Lower end of a needle valve: it carries the dispensing needle and is also the seat that shuts off the glue. It comes out for cleaning.

Datum: centre of the valve block's lower face, z up.

- Block: M10 x 1 thread up to z 7.5, 9 mm bore to z 9, then 7.5 mm bore to z 21. Glue at 7 bar enters this bore from the side through a 4.5 mm hole at z 17.
- Needle rod: 4 mm, with a 90° point. When shut, its cone is 3.3 mm across at z 14 and presses down with 224 N.
- The seat's height must repeat after every cleaning, without adjustment.
- No glue may creep into the threads.
- Needle adapter: M6 stud, 6 mm long, with its own sealing ring, at least 20 mm below the block.
- Adhesives and solvents; 300 needed a year.

The seat's height has to repeat, so the nozzle is screwed home on a shoulder at z 0. The seat is then always at z 14, just below the glue inlet.

It is one turned piece of 303 stainless, passivated. The 45° seat narrows from 3.3 to a 2.5 mm hole. Its projected area is 3.6 mm², so 224 N presses with about 62 MPa.

Above the M10 thread a 7.46 mm pilot centres the seat in the 7.5 mm bore. An O-ring of 5 x 1.5 in the pilot, at z 11.2, keeps glue out of the threads. Its 5.1 mm groove root leaves 1.3 mm of wall round the hole.

Below the shoulder is a 13 mm collar with flats 11 mm apart for a spanner. A 9 mm stem follows and ends 24.5 mm under the block. It is tapped M6, 8 mm deep, with 1.5 mm of wall outside the thread.

The part in build123d (millimetres):

```python
"""Nozzle. Origin at the shoulder, which is screwed home under the fluid block; its end is tapped M6 for a Luer lock adapter.
Its top is the valve's seat: 224 N at 7 bar on 3.6 mm2 of steel. An O-ring in the pilot seals it."""

from build123d import *

PITCH = {3: 0.5, 4: 0.7, 5: 0.8, 6: 1.0}
BLOCK_H = 28
CHAMBER_D = 7.5
SEAT_Z = -14
SEAT_HOLE = 2.5
SEAT_D = 3.3
NOZZLE_THREAD = 10
NOZZLE_TAP = 7.5
NOZZLE_COLLAR = (13, 6.5)
NOZZLE_STEM = (9, 18)
NOZZLE_FLATS = 11
ADAPTER_STUD = (6, 6)
UP, DOWN, LEFT, RIGHT, FRONT, REAR = (0, 0, 1), (0, 0, -1), (-1, 0, 0), (1, 0, 0), (0, -1, 0), (0, 1, 0)
CUT = Mode.SUBTRACT
TURNS = {UP: (0, 0, 0), DOWN: (180, 0, 0), RIGHT: (0, 90, 0), LEFT: (0, -90, 0), REAR: (-90, 0, 0), FRONT: (90, 0, 0)}


def on(side, level, spots):
    """Places on the face that looks to that side; a spot is the two other coordinates, in the order x, y, z."""
    axis = [abs(v) for v in side].index(1)
    return [Location((*spot[:axis], level, *spot[axis:]), TURNS[side]) for spot in spots]


def slab(x, y, z, mode=Mode.ADD):
    """A block between two x, two y and two z."""
    with Locations((min(x), min(y), min(z))):
        Box(abs(x[1] - x[0]), abs(y[1] - y[0]), abs(z[1] - z[0]), align=Align.MIN, mode=mode)


def span(size):
    return -size / 2, size / 2


def boss(d, z0, z1, places=(Location(),), mode=Mode.ADD):
    with Locations(*[place * Pos(0, 0, (z0 + z1) / 2) for place in places]):
        Cylinder(d / 2, abs(z1 - z0), mode=mode)


def drilled(places, d, depth):
    boss(d, -depth, 0, places, CUT)


def tapped(places, size, depth, blind=True):
    """A thread at its major diameter; a blind one is drilled three pitches deeper."""
    drilled(places, size, depth)
    if blind:
        drilled(places, size - PITCH[size], depth + 3 * PITCH[size])


def turned(outline, mode=Mode.ADD):
    """An outline of (radius, z) turned about z."""
    with BuildSketch(Plane.XZ) as face:
        Polygon(*outline, align=None)
    revolve(face.sketch, Axis.Z, mode=mode)


def spanner_flats(across, z0, z1):
    for side in (-1, 1):
        slab(span(across), (side * across / 2, side * across), (z0, z1), CUT)


NOZZLE_Z = -BLOCK_H
NOZZLE_IN, NOZZLE_END = SEAT_Z - NOZZLE_Z, -NOZZLE_COLLAR[1] - NOZZLE_STEM[1]
NOZZLE_BORE, NOZZLE_NECK, NOZZLE_TAPPED, NOZZLE_SCREW = (3, 8), (8.4, 2), 8, NOZZLE_TAP - 1
NOZZLE_PILOT, NOZZLE_GROOVE = CHAMBER_D - 0.04, (5.1, 2, 11.2)

thread, neck, collar, stem = NOZZLE_THREAD / 2, NOZZLE_NECK[0] / 2, NOZZLE_COLLAR[0] / 2, NOZZLE_STEM[0] / 2
pilot, hole, bore, (root, wide, z) = NOZZLE_PILOT / 2, SEAT_HOLE / 2, NOZZLE_BORE[0] / 2, NOZZLE_GROOVE
with BuildPart() as nozzle:
    turned([(bore, NOZZLE_BORE[1]), (hole, NOZZLE_BORE[1] + 0.15), (hole, NOZZLE_IN + hole - SEAT_D / 2), (SEAT_D / 2, NOZZLE_IN), (pilot - 0.3, NOZZLE_IN), (pilot, NOZZLE_IN - 0.3),
            (pilot, z + wide / 2), (root / 2, z + wide / 2), (root / 2, z - wide / 2), (pilot, z - wide / 2), (pilot, NOZZLE_SCREW), (thread - 0.7, NOZZLE_SCREW), (thread, NOZZLE_SCREW - 0.7),
            (thread, NOZZLE_NECK[1]), (neck, NOZZLE_NECK[1]), (neck, 0), (collar, 0), (collar, -NOZZLE_COLLAR[1]), (stem, -NOZZLE_COLLAR[1]), (stem, NOZZLE_END + 0.3), (stem - 0.3, NOZZLE_END), (bore, NOZZLE_END)])
    tapped(on(DOWN, NOZZLE_END, [(0, 0)]), ADAPTER_STUD[0], NOZZLE_TAPPED)
    spanner_flats(NOZZLE_FLATS, -NOZZLE_COLLAR[1], 0)

result = nozzle.part
```
